A rover's electronics sit on a flat deck and need a roof and side walls that also carry the camera. Coordinates are (x, y) in mm from a point on the deck's centre line, 12.5 mm behind its middle, front at −y, heights from the deck.

- Boards fill x ±82, y −98 to 4.
- End panels stand at y −120 and 60. Each has M3 holes at x ±81, heights 11 and 68, and must come off alone while the lid stays put.
- Deck holes, 3.4 mm: (±85, −107.5) and (±85, 47.5), screwed from below.
- The camera dome sits on top at height 80, with screws at (±62, 0) and (±42, −70).
- The pan motor hangs underneath: shaft boss 9 mm at (0, −66.5), ears at (±17.5, −58.5).
- Camera leads pass at (0, −89) in a 14 mm grommet, antenna leads at (30, 20) in a 16 mm one. Both grommets suit 1.5 mm sheet.

It carries under 0.5 kg over rough ground, in showers. Five a year.

The lid has to stand without its end panels, so it needs its own fixing to the deck. I fold it from one laser-cut sheet of 5052-H32, 1.5 mm thick to suit the grommets. This alloy takes an inside bend radius of one thickness.

The top and both sides form a channel 186 mm wide and 80 mm high. Each upright edge has a 20 mm flange for the panel screws, and a 14 mm foot turns inward at each bottom corner for the deck screws. Their 4.2 mm holes take clinch nuts, so the panel and deck screws go in from outside.

Flanges and feet are folded first and the sides last, as the closed channel would block the tool. Reliefs 5.5 mm long separate the bends at the corners; the top ones need sealant against rain.

The top overhangs each panel by 0.5 mm as a drip edge. All holes for dome, motor and grommets are cut in the flat. Paint follows.

The part in CadQuery (millimetres):

```python
"""Box lid."""

import cadquery as cq

CLEAR = 3.4
PAN_STEPPER = (28, 35, 8)
BOX_HALF, BOX_FRONT, BOX_REAR, BOX_H, BOX_T, BOX_FLANGE = 93, -120, 60, 80, 1.5, 20
BOX_SCREW_X, BOX_SCREW_Z, BOX_EAVES = 81, (11, 68), 0.5  # the top overhangs both end panels
BOX_FOOT, BOX_FOOT_X, BOX_RELIEF = 14, 85, 3 * BOX_T + 1  # four feet hold the lid, so that either panel comes off alone
HEAD = (0, -89, 385)
PAN_M = 1
PAN_PINION_Z = 17
PAN_GEAR_Z = 28
NECK_BORE = 11
PAN_SHAFT_Y = HEAD[1] + PAN_M * (PAN_PINION_Z + PAN_GEAR_Z) / 2
DOME_SCREWS = [(62, 0), (-62, 0), (42, -70), (-42, -70)]
LID_CABLE_HOLE = (30, 20)
GROMMET_D = 16
NECK_GROMMET_D = NECK_BORE + 3


def block(xs, ys, zs):
    size = [abs(b - a) for a, b in (xs, ys, zs)]
    return cq.Workplane("XY").box(*size).translate(tuple(sum(span) / 2 for span in (xs, ys, zs)))


BOX_FEET = [(s * BOX_FOOT_X, y + inward * (BOX_RELIEF + BOX_FOOT / 2)) for y, inward in ((BOX_FRONT, 1), (BOX_REAR, -1)) for s in (1, -1)]


def folded(outer, inner, bends, t):
    """A folded sheet, from the blocks of its outside and its inside; the inside radius is one thickness."""
    return outer.edges(bends).fillet(2 * t).cut(inner.edges(bends).fillet(t))


PAN_EARS = [(s * PAN_STEPPER[1] / 2, PAN_SHAFT_Y + PAN_STEPPER[2]) for s in (1, -1)]
LID_HOLES = [(CLEAR, DOME_SCREWS + PAN_EARS), (9.3, [(0, PAN_SHAFT_Y)]), (NECK_GROMMET_D, [HEAD[:2]]), (GROMMET_D, [LID_CABLE_HOLE])]
FLANGE_SPAN = (4, BOX_H - 5)


def make_box_lid():
    """Top and both sides, with a flange at each upright edge and a foot under it; z = 0 is the deck."""
    t = BOX_T
    inside = BOX_HALF - t
    front, rear = BOX_FRONT + t, BOX_REAR - t  # outer faces of the flanges
    length = (BOX_FRONT - BOX_EAVES, BOX_REAR + BOX_EAVES)
    lid = folded(
        block((-BOX_HALF, BOX_HALF), length, (0, BOX_H)),
        block((-inside, inside), length, (0, BOX_H - t)),
        "|Y and >Z",
        t,
    )

    for y, inward in ((BOX_FRONT, 1), (BOX_REAR, -1)):  # reliefs for the bends of the flanges and the feet
        for relief in (
            block((BOX_HALF - 2 * t - 1, BOX_HALF + 1), (y - inward, y + inward * BOX_RELIEF), (0, BOX_H)),
            block((inside, BOX_HALF), (y, y + inward * (BOX_RELIEF + BOX_FOOT + t)), (0, FLANGE_SPAN[0])),
        ):
            lid = lid.cut(relief).cut(relief.mirror("YZ"))

    tip = BOX_HALF - BOX_FLANGE
    flange = folded(
        block((tip, BOX_HALF), (front, rear), FLANGE_SPAN),
        block((tip, inside), (front + t, rear - t), FLANGE_SPAN),
        "|Z and >X",
        t,
    )
    lid = lid.union(flange).union(flange.mirror("YZ"))
    screws = [(s * BOX_SCREW_X, z) for s in (1, -1) for z in BOX_SCREW_Z]
    lid = lid.cut(
        cq.Workplane("XZ", origin=(0, BOX_REAR, 0)).pushPoints(screws).circle(4.2 / 2).extrude(BOX_REAR - BOX_FRONT)
    )

    toe = BOX_FOOT_X - BOX_FOOT / 2
    foot_y = (-BOX_FOOT / 2, BOX_FOOT / 2)
    foot = folded(
        block((toe, BOX_HALF), foot_y, (0, 10)),
        block((toe, inside), foot_y, (t, 10)),
        ">X and <Z",
        t,
    )
    for hx, hy in BOX_FEET:
        side = foot if hx > 0 else foot.mirror("YZ")
        lid = lid.union(side.translate((0, hy, 0)))
    lid = lid.cut(cq.Workplane("XY").pushPoints(BOX_FEET).circle(4.2 / 2).extrude(t))

    for d, holes in LID_HOLES:
        lid = lid.cut(cq.Workplane("XY", origin=(0, 0, BOX_H - t)).pushPoints(holes).circle(d / 2).extrude(t))
    return lid


result = make_box_lid()
```
